A long shaft through a robot's forearm turns the tool, and this wheel drives the shaft from its motor's pinion. The datum is the inner face of the motor plate, + forward.

The shaft's seat is 15.03 mm in diameter and runs from 0 to a shoulder at 19. Its key is 5 mm wide, lies from 5 to 17 and stands 2 mm proud. The pinion has 40 teeth of module 2, 20° pressure angle, from 2 to 20, on a centre distance of 85 mm. Another wheel turns at a different speed from 23 onwards. Shaft and wheel go in together through a 104 mm opening.

The pinion brings 30 N m at peak, in both directions. The shaft runs at up to 3,300 rpm, in grease. There is one in each arm, so 1,000 a year.

Centres of 85 mm with a 40-tooth pinion of module 2 call for 45 teeth. The tip diameter is 94 mm, which leaves 5 mm all round in the opening.

The peak on the wheel is 30 x 45 / 40 = 34 N m, or 750 N at the teeth. A width of 16 mm carries that at about 60 MPa. The wheel sits against the shoulder, from 3 to 19, clear of the motor plate by 3 mm and of the next wheel by 4 mm. The pinion overlaps it by 1 mm at each side. There is no room for a hub and no need of one, so it is a plain disc.

The bore is ground to 15 mm, a press fit of 0.03 mm that can carry over 100 N m; the key is a safeguard. At nearly 16 m/s the flanks must be hard and accurate: 16MnCr5, hobbed, case-hardened, then ground.

CAD program (build123d, mm):

```python
"""T wheel. z points forward from the wheel's rear face, which lies 3 mm in front of the motor plate's inner face."""

import math
from typing import NamedTuple
from build123d import *

FRONT = (1, 0, 0)
UP = (0, 0, 1)
KEYWAY = {4: (2.5, 1.8, 4), 5: (3, 2.3, 5), 6: (3.5, 2.8, 6), 8: (4, 3.3, 7), 10: (5, 3.3, 8)}  # DIN 6885: depth in the shaft, depth in the hub, height
LEAD_IN = 0.5  # chamfer on seats, spigots and shaft ends
STOCK = 4  # machining allowance on castings
BACKLASH = 0.06  # off each tooth, in modules


def polar(radius, angle):
    return radius * math.cos(math.radians(angle)), radius * math.sin(math.radians(angle))


class Seat(NamedTuple):
    """A round cut that rises along z from its floor. core: the hole that is there before; fit: a finished bore with a lead-in."""
    place: Location
    d: float
    depth: float
    core: float = 0
    fit: bool = False


class Spigot(NamedTuple):
    """A round spigot that stands along z on the face which is milled round it, out to the diameter outer."""
    place: Location
    d: float
    depth: float
    outer: float


class Flat(NamedTuple):
    """A milled face, length along x, with the stock above it."""
    place: Location
    length: float
    width: float
    depth: float = STOCK


class Backface(NamedTuple):
    """The ring on the far side of a flange on which screw heads bear; z looks toward the spindle."""
    place: Location
    inner: float
    outer: float


class Round(NamedTuple):
    """A turned shape along z. Steps are (diameter, from, to); a fourth number is the diameter at the far end of a cone."""
    outside: list
    inside: list = []


class Keyseat(NamedTuple):
    """A DIN 6885 A key on the +x side of a shaft, with its middle at z."""
    shaft: float
    width: int
    length: float
    z: float

    def place(self):
        return Location(Plane((self.shaft / 2 - KEYWAY[self.width][0], 0, self.z), x_dir=UP, z_dir=FRONT))


class Spur(NamedTuple):
    """A spur gear: its blank, the span of its teeth, and the width of its key.

    The teeth run at 10 to 17 m/s, so their flanks are ground to ISO 1328 grade 5 after hardening.
    """
    module: float
    teeth: int
    z0: float
    z1: float
    bore: float
    key: int = 0
    hub: float = 0

    def blank(self):
        hub = [(self.hub, 0, self.z0)] if self.hub else []
        return Round([*hub, (self.module * (self.teeth + 2), self.z0, self.z1)], [(self.bore, 0, self.z1)])


WHEELS = {"T": Spur(2, 45, 0, 16, 15, 5), "B": Spur(2, 50, 10, 26, 38, 6, 52), "R": Spur(2, 55, 0, 16, 72, 6)}  # T is this wheel; B and R turn about the same axis, in front of it


def corners(points):
    """Each corner of an outline [(u, v[, radius])] as (start, middle, end, centre) of its arc; a sharp one has no centre."""
    found = []
    for before, corner, after in zip([points[-1], *points], points, [*points[1:], points[0]]):
        p = Vector(*corner[:2])
        if len(corner) == 2:
            found.append((p, p, p, None))
            continue
        a, b = (Vector(*before[:2]) - p).normalized(), (Vector(*after[:2]) - p).normalized()
        half, inward = math.acos(a.dot(b)) / 2, (a + b).normalized()
        run, centre = corner[2] / math.tan(half), p + inward * (corner[2] / math.sin(half))
        found.append((p + a * run, centre - inward * corner[2], p + b * run, centre))
    return found


def outline(points):
    arcs, edges = corners(points), []
    for (start, middle, end, centre), following in zip(arcs, [*arcs[1:], arcs[0]]):
        if centre is not None:
            edges.append(Edge.make_three_point_arc(start, middle, end))
        if (following[0] - end).length > 1e-6:
            edges.append(Edge.make_line(end, following[0]))
    return Face(Wire(edges))


def oblong(u0, u1, v0, v1, radius=0):
    return [(u, v, radius) if radius else (u, v) for u, v in ((u0, v0), (u1, v0), (u1, v1), (u0, v1))]


def slab(plane, points, start, end, mode=Mode.ADD, edge=0):
    """Extrudes an outline between two levels of its plane; edge rounds both rims."""
    solid = Solid.extrude(plane.offset(start) * outline(points), plane.z_dir * (end - start))
    if edge:
        solid = solid.fillet(edge, [e for f in solid.faces().filter_by(plane) for e in f.edges()])
    add(solid, mode=mode)


def revolved(profile, place=Pos(), mode=Mode.ADD, arc=360):
    """Revolves a half section [(radius, z[, corner radius])] about the z of a place."""
    add(place * Solid.revolve(Plane.XZ * outline(profile), arc, Axis.Z), mode=mode)


def disc(d, z0, z1, place=Pos(), mode=Mode.ADD):
    add(place * Solid.make_cylinder(d / 2, z1 - z0, Plane.XY.offset(z0)), mode=mode)


def contour(steps, sign, ends=(True, True)):
    """The (radius, z) points of a turned outside (sign 1) or bore (-1), with a lead-in on each square outer corner."""
    points = []
    for k, (d, z0, z1, *cone) in enumerate(steps):
        if cone:
            points += [(d / 2, z0), (cone[0] / 2, z1)]
            continue
        before = steps[k - 1][-1 if len(steps[k - 1]) > 3 else 0] if k else None
        after = steps[k + 1][0] if k + 1 < len(steps) else None
        for other, z, way, free in ((before, z0, 1, ends[0]), (after, z1, -1, ends[1])):
            proud = free if other is None else sign * (d - other) >= 3.8 * LEAD_IN
            points += [(d / 2 - sign * LEAD_IN, z), (d / 2, z + way * LEAD_IN)][::way] if proud else [(d / 2, z)]
    return [p for k, p in enumerate(points) if not k or p != points[k - 1]]


def bore_contour(shape):
    return contour(shape.inside, -1, (shape.inside[0][1] == shape.outside[0][1], shape.inside[-1][2] == shape.outside[-1][2]))


def machine(*cuts):
    """Takes milled faces, seats, keyseats and holes out of the part, in turn."""
    for cut in cuts:
        if isinstance(cut, Flat):
            slab(Plane(cut.place), oblong(-cut.length / 2, cut.length / 2, -cut.width / 2, cut.width / 2, 10), 0, cut.depth, Mode.SUBTRACT)
        elif isinstance(cut, Keyseat):
            slab(Plane(cut.place()), oblong(-cut.length / 2, cut.length / 2, -cut.width / 2, cut.width / 2, cut.width / 2), 0, cut.width, Mode.SUBTRACT)
        elif isinstance(cut, Backface):
            revolved(oblong(cut.inner / 2, cut.outer / 2 + 1, -STOCK, 0), cut.place, Mode.SUBTRACT)
        elif isinstance(cut, Spigot):
            revolved(oblong(cut.d / 2, cut.outer / 2, 0, cut.depth), cut.place, Mode.SUBTRACT)
        elif isinstance(cut, Seat):
            r = cut.d / 2
            mouth = [(r, cut.depth - LEAD_IN), (r + LEAD_IN, cut.depth)] if cut.fit else [(r, cut.depth)]
            revolved([(0, 0), (r, 0), *mouth, (0, cut.depth)], cut.place, Mode.SUBTRACT)
        else:
            r = round(cut.d - cut.pitch, 1) / 2 if cut.thread else cut.d / 2
            mouth = [(cut.d / 2, 0), (cut.d / 2, -cut.thread), (r, -cut.thread)] if cut.thread else [(r, 0)]
            point = 0 if cut.flat else r * math.tan(math.radians(20))
            hole = Solid.revolve(Plane.XZ * outline([(0, 0), *mouth, (r, -cut.depth), (0, -cut.depth - point)]), 360, Axis.Z)
            add([p * hole for p in cut.places], mode=Mode.SUBTRACT)


def keyway(bore, width, z0, z1):
    slab(Plane.XY, oblong(0, bore / 2 + KEYWAY[width][1], -width / 2, width / 2), z0, z1, Mode.SUBTRACT)


def flank(module, teeth, backlash, dedendum=1.25, addendum=1):
    """(radius, half angle of the tooth) from root to tip of a 20 degree involute."""
    pitch, pressure = module * teeth / 2, math.radians(20)
    base, root, tip = pitch * math.cos(pressure), pitch - dedendum * module, pitch + addendum * module
    start = max(base, root)

    def half(r):
        roll = math.acos(min(base / r, 1))
        return math.degrees((math.pi * module - 2 * backlash) / (4 * pitch) + math.tan(pressure) - pressure - math.tan(roll) + roll)
    return [(r, half(r)) for r in ([root] if root < base else []) + [start, 0.55 * start + 0.45 * tip, tip]]


def toothed(side, teeth):
    edges = []
    for k in range(teeth):
        rising, falling = ([polar(r, k * 360 / teeth + s * a) for r, a in side] for s in (-1, 1))
        for points in (rising, falling):
            edges += [Edge.make_line(*points[:2])] if len(side) > 3 else []
            edges.append(Edge.make_three_point_arc(*points[-3:]))
        edges += [Edge.make_line(rising[-1], falling[-1]), Edge.make_line(falling[0], polar(side[0][0], (k + 1) * 360 / teeth - side[0][1]))]
    return Face(Wire(edges))


def make_gear(gear, *cuts):
    with BuildPart() as wheel:
        extrude(Plane.XY.offset(gear.z0) * toothed(flank(gear.module, gear.teeth, BACKLASH * gear.module), gear.teeth), gear.z1 - gear.z0, dir=UP)
        if gear.hub:
            disc(gear.hub, 0, gear.z0)
        revolved([(0, 0), *bore_contour(gear.blank()), (0, gear.z1)], mode=Mode.SUBTRACT)
        if gear.key:
            keyway(gear.bore, gear.key, 0, gear.z1)
        machine(*cuts)
    return wheel.part


result = make_gear(WHEELS['T'])
```
